Behind a rover's front wall stands an upright 15 mm plate that carries a robot arm. Two equal braces tie it to the floor. Design the brace. Its datum is the corner where the plate's rear face (x = 0) meets the floor (z = 0). M6 screws come through the plate at z = 33 and 193 mm; the plate's top is at 223. M8 bolts come up through floor and beams at x = 30 and 375 mm. At worst the arm puts 270 Nm of pitching moment on the plate, shared equally by the two braces. Weight matters, as on any field machine. Four a year.

Half of 270 Nm is 135 Nm for each brace. Over the M6 screws' 160 mm that is 0.84 kN a screw, and over the bolts' 345 mm it is 0.39 kN. Both are small, so stiffness and thread room set the shape.

A flat triangle works in its own plane. It is 390 mm long and 223 mm high, so it backs the plate right to its top. All four threads go straight into its edges, which saves brackets and welding. That sets the thickness: 12 mm leaves 2 mm of metal on each side of an M8 thread. The threads are 17 mm deep for M6 and 20 mm for M8.

A triangular window with 12 mm corners takes out 0.63 kg and leaves a closed frame along the load's way. The blank is laser-cut from 6061-T6, its edges are drilled and tapped in a jig, and it is anodised.

The part in build123d (millimetres):

```python
"""Gusset, the brace. It is drawn in the rover's coordinates: x runs to the rear, y is up (the brief's z), and z is the thickness. The brief's datum corner lies at x = -485, y = 647."""

from collections import namedtuple
from math import radians, sin, tan
from build123d import *

PITCH = {2.5: 0.45, 3: 0.5, 4: 0.7, 5: 0.8, 6: 1.0, 8: 1.25, 10: 1.5, 12: 1.75, 16: 2.0}  # ISO 261 coarse
TAP_DRILL = {2.5: 2.05, 3: 2.5, 4: 3.3, 5: 4.2, 6: 5.0, 8: 6.8, 10: 8.5, 12: 10.2, 16: 14.0}
X, Y, Z = Vector(1, 0, 0), Vector(0, 1, 0), Vector(0, 0, 1)
CELL = 30
FRONT_X = -500
BEAM_Z = 629
BEAM_X = (-110, 70, 630)
FRONT_BEAM_X = FRONT_X + CELL
FLOOR_T = 3
FLOOR_Z = BEAM_Z + CELL / 2 + FLOOR_T
ARM_PLATE_TOP = 870
ARM_PLATE_T = 15
GUSSET_Y = (160, 380)
GUSSET_T = 12
GUSSET_SCREW_Z = (680, 840)
Bore = namedtuple("Bore", "at along d depth tap tap_depth sink reamed", defaults=(0, 0, 0, False))


def tapped(at, along, m, depth):
    """A thread of that depth; the drill runs three pitches on."""
    return Bore(Vector(at), Vector(along), TAP_DRILL[m], depth + 3 * PITCH[m], m, depth)


def drill(bores):
    """Cuts the holes into the part that is being built. Threads stand at their major diameter."""
    tools = []
    for b in bores:
        mouth = (b.tap or b.d) / 2
        wall = [(b.sink / 2, -0.01), (b.sink / 2, 0), (mouth, b.sink / 2 - mouth)] if b.sink else [(mouth, -0.01)]
        if b.tap:
            wall += [(mouth, b.tap_depth), (b.d / 2, b.tap_depth)]
        profile = [(0, -0.01), *wall, (b.d / 2, b.depth), (0, b.depth + 0.3 * b.d)]
        tools.append(Plane(b.at, z_dir=b.along) * Solid.revolve(half_section(profile), 360, Axis.Z))
    add(tools, mode=Mode.SUBTRACT)


def chamfered(points):
    """A polygon in which a third number chamfers that corner."""
    out = []
    for k, p in enumerate(points):
        here = Vector(*p[:2])
        near = [here + (Vector(*q[:2]) - here).normalized() * p[2] for q in (points[k - 1], points[(k + 1) % len(points)])] if len(p) > 2 else [here]
        out += [(round(v.X, 4), round(v.Y, 4)) for v in near]
    return out


def half_section(points):
    """The (radius, z) outline of a round piece, ready to revolve about z."""
    return Face(Wire.make_polygon([(r, 0, z) for r, z in chamfered(points)]))


def outline(points, plane=Plane.XY):
    """A flat face through points; a third number rounds that corner."""
    edges, ends = [], []
    for k, p in enumerate(points):
        here = Vector(*p[:2])
        if len(p) < 3:
            ends.append((here, here))
            continue
        a, b = ((Vector(*q[:2]) - here).normalized() for q in (points[k - 1], points[(k + 1) % len(points)]))
        half = radians(a.get_angle(b)) / 2
        ends.append((here + a * (p[2] / tan(half)), here + b * (p[2] / tan(half))))
        edges.append(Edge.make_three_point_arc(ends[-1][0], here + (a + b).normalized() * (p[2] / sin(half) - p[2]), ends[-1][1]))
    edges += [Edge.make_line(a[1], b[0]) for a, b in zip(ends, ends[1:] + ends[:1]) if (a[1] - b[0]).length > 1e-6]
    face = Face(Wire(edges))
    return plane * (face if face.normal_at().Z > 0 else -face)


def make_plate(face, thickness, bores=(), windows=()):
    """A flat piece from z = 0 up."""
    with BuildPart() as part:
        extrude(face, thickness, Z)
        for window in windows:
            extrude(window, thickness, Z, mode=Mode.SUBTRACT)
        if bores:
            drill(bores)
    return part.part


def gusset_feet():
    return [(x, y) for x in (FRONT_BEAM_X + CELL / 2, BEAM_X[0]) for y in GUSSET_Y]


GUSSET_X = FRONT_X + ARM_PLATE_T


def gusset_bores():
    return [tapped((GUSSET_X, z, GUSSET_T / 2), X, 6, 17) for z in GUSSET_SCREW_Z] + [tapped((x, FLOOR_Z, GUSSET_T / 2), Y, 8, 20) for x, _ in gusset_feet()[::2]]


toe = BEAM_X[0] + CELL / 2
face = outline([(GUSSET_X, FLOOR_Z), (toe, FLOOR_Z), (toe, FLOOR_Z + 36, 6), (GUSSET_X + 36, ARM_PLATE_TOP, 6), (GUSSET_X, ARM_PLATE_TOP)])

result = make_plate(face, GUSSET_T, gusset_bores(), [outline([(GUSSET_X + 45, FLOOR_Z + 35, 12), (toe - 75, FLOOR_Z + 35, 12), (GUSSET_X + 45, ARM_PLATE_TOP - 40, 12)])])
```
